This shaft carries a servo motor's rotor and drives the machine; 12,000 a year. Positions are from the mounting face, + toward the load.

- Output: 35 mm across from +3 to +79, a shoulder for the customer's hub at +3, a 10 × 8 × 32 mm key, M12 in the end.
- Front bearing: 40 mm bore, −3 to −26; it locates the shaft both ways, with a 1.75 mm circlip in front.
- Rotor core and rings: 50 mm bore, −31 to −113; the core has a 6 × 2.5 mm inward tab.
- Rear bearing: 30 mm bore, −124.5 to −140.5.
- Lip seal: 20 mm, just behind it.
- Encoder hub: 1:10 taper, 9.27 mm at the mouth, entering 10 mm from −150; an M4 screw on the axis reaches −133.5.

Loads: 1,470 N across the end, 490 N along, 71.1 N m peak, 3,000 rpm.

I turn it from C45 bar in two chuckings and grind the seats for output, bearings, core and seal.

The diameters fall away from a 54 mm collar on both sides, so everything slides on from its own end. The collar stops the front bearing on one face and the core's front ring on the other. Bearing seats have 0.01 mm of interference and the core's seat 0.06 mm. A 6.2 mm groove takes the core's tab.

The weakest section is the grinding undercut beside the output shoulder, 34.4 mm across: 1,470 × 76 / 3,996 = 28 MPa, low for C45. At peak torque the key carries 71.1 / 0.0175 = 4,060 N.

The keyway is 60 mm long and 5 mm deep, so the 32 mm key can stand where the customer's hub is. The tail has an 11 mm deep tapered socket with an M4 thread behind it, which pulls the encoder's hub tight.

The model, in CadQuery:

```python
"""Shaft."""

import math
import cadquery as cq

LEAD_IN = 0.5  # chamfer of bores, spigots and seats
TAP_DRILL = {2.5: 2.05, 3: 2.5, 4: 3.3, 8: 6.8, 10: 8.5, 12: 10.2}
PITCH = {2.5: 0.45, 3: 0.5, 4: 0.7, 8: 1.25, 10: 1.5, 12: 1.75}
FRONT_BEARING = (40, 90, 23, 56)
REAR_BEARING = (30, 62, 16, 40)
FRONT_BEARING_Z, REAR_BEARING_Z = -3, -124.5  # their front faces
COLLAR_Z = FRONT_BEARING_Z - FRONT_BEARING[2]
FRONT_CLIP = (37.5, 1.75, 4.4, 6)
SHEET = 0.5
LAYERS = 144
STACK_FRONT, STACK_L = -36, SHEET * LAYERS
STACK_REAR = STACK_FRONT - STACK_L
SHAFT_D, SHAFT_END, SHOULDER_Z = 35, 79, 3
KEY_W = 10
KEY_H = 8
KEY_Z = 45
KEYWAY_L, KEYWAY_W, KEYWAY_DEPTH = 60, KEY_W - 0.02, 5  # 10 N9
END_THREAD, CENTRE_D = 25, 13  # M12 in the shaft's end, and its countersink
COLLAR_D, CORE_SEAT_D, NECK_D, TAIL_D, TAIL_Z = 54, 50, 38, 20, -150
JOURNAL_FIT, CORE_FIT = 0.01, 0.06  # interference
TAB_W, TAB_H = 6, 2.5  # the core's key
TAB_GROOVE_W, TAB_FLOOR = TAB_W + 0.2, CORE_SEAT_D / 2 - TAB_H - 0.5
BALANCE_T = 5
TAPER_D, TAPER_L = 9.25, 10  # encoder taper 1:10


def lean(depth, angle):
    return abs(depth) * math.tan(math.radians(angle))


def turned(points):
    """Half a section, (radius, z), revolved about the axis."""
    return cq.Workplane("XZ").polyline(points).close().revolve(360, (0, 0, 0), (0, 1, 0))


def step(d, end, shoulder, chamfer_size=LEAD_IN):
    """Outline of one diameter of a shaft or spigot, from its chamfered end to its shoulder."""
    way = math.copysign(1, shoulder - end)
    return [(d / 2 - chamfer_size, end), (d / 2, end + way * chamfer_size), (d / 2, shoulder)]


def drilled(size, thread):
    """Depth of the tap drill's full diameter."""
    return thread + 3 * PITCH[size]


def tapped(size, thread):
    """A drilled hole that runs down from z = 0, with its point and its thread."""
    r, depth = TAP_DRILL[size] / 2, drilled(size, thread)
    return turned([(0, 0), (size / 2, 0), (size / 2, -thread), (r, -thread), (r, -depth), (0, -depth - lean(r, 20))])


THREAD = {"hub": 7}  # depths
CORE_FRONT, CORE_REAR = STACK_FRONT + BALANCE_T, STACK_REAR - BALANCE_T
REAR_JOURNAL_END = REAR_BEARING_Z - REAR_BEARING[2]
OUTPUT_SEAT = (SHAFT_D, SHAFT_END, SHOULDER_Z)
FRONT_JOURNAL = (FRONT_BEARING[0] + JOURNAL_FIT, SHOULDER_Z, COLLAR_Z)
CORE_SEAT = (CORE_SEAT_D + CORE_FIT, CORE_REAR - 1, CORE_FRONT)
REAR_JOURNAL = (REAR_BEARING[0] + JOURNAL_FIT, REAR_JOURNAL_END, REAR_BEARING_Z)
SEAL_TRACK = (TAIL_D, TAIL_Z, REAR_JOURNAL_END)
GROUND = (OUTPUT_SEAT, FRONT_JOURNAL, CORE_SEAT, REAR_JOURNAL, SEAL_TRACK)
UNDERCUT_W, UNDERCUT_DEPTH = 2, 0.3  # run-out for the grinding wheel
CLIP_GROOVE = (FRONT_CLIP[0], FRONT_BEARING_Z, FRONT_BEARING_Z + FRONT_CLIP[1] + 0.1)
SOCKET_END = TAIL_Z + TAPER_L + 1
TAPER_BORE = [(TAPER_D / 2, TAIL_Z), (TAPER_D / 2 - (TAPER_L + 1) / 20, SOCKET_END)]


def shaft_front():
    return [*step(*OUTPUT_SEAT, 1), *step(*FRONT_JOURNAL), *step(COLLAR_D, COLLAR_Z, CORE_FRONT)]


def shaft_rear():
    return [*step(*SEAL_TRACK, 1), *step(*REAR_JOURNAL), *step(NECK_D, REAR_BEARING_Z, CORE_SEAT[1]), *step(*CORE_SEAT, 1)]


def shaft_grooves():
    """Diameter, from and to: the circlip's groove and an undercut at each ground shoulder."""
    undercuts = [(round(d) - 2 * UNDERCUT_DEPTH, *sorted((shoulder, shoulder + math.copysign(UNDERCUT_W, end - shoulder)))) for d, end, shoulder in GROUND]
    return [CLIP_GROOVE, *undercuts]


shaft = turned([(0, SHAFT_END), (0, SOCKET_END), (TAPER_BORE[1][0], SOCKET_END), TAPER_BORE[0], *shaft_rear(), *shaft_front()[::-1]])
for d, low, high in shaft_grooves():
    shaft = shaft.cut(turned([(d / 2, low), (d / 2 + 2, low), (d / 2 + 2, high), (d / 2, high)]))

countersink = turned([(0, SHAFT_END), (CENTRE_D / 2, SHAFT_END), (0, SHAFT_END - CENTRE_D / 2)])
shaft = shaft.cut(tapped(12, END_THREAD).translate((0, 0, SHAFT_END))).cut(countersink)
shaft = shaft.cut(tapped(4, THREAD["hub"]).rotate((0, 0, 0), (0, 1, 0), 180).translate((0, 0, SOCKET_END)))

keyway = (
    cq.Workplane("YZ")
    .workplane(offset=SHAFT_D / 2 - KEYWAY_DEPTH)
    .center(0, KEY_Z)
    .slot2D(KEYWAY_L, KEYWAY_W, 90)
    .extrude(KEY_H)
)
tab_groove = (
    cq.Workplane("YZ")
    .workplane(offset=TAB_FLOOR)
    .center(0, (STACK_FRONT + CORE_SEAT[1]) / 2)
    .slot2D(STACK_FRONT - CORE_SEAT[1] + TAB_GROOVE_W, TAB_GROOVE_W, 90)
    .extrude(TAB_H + 1)
)

result = shaft.cut(keyway).cut(tab_groove)
```
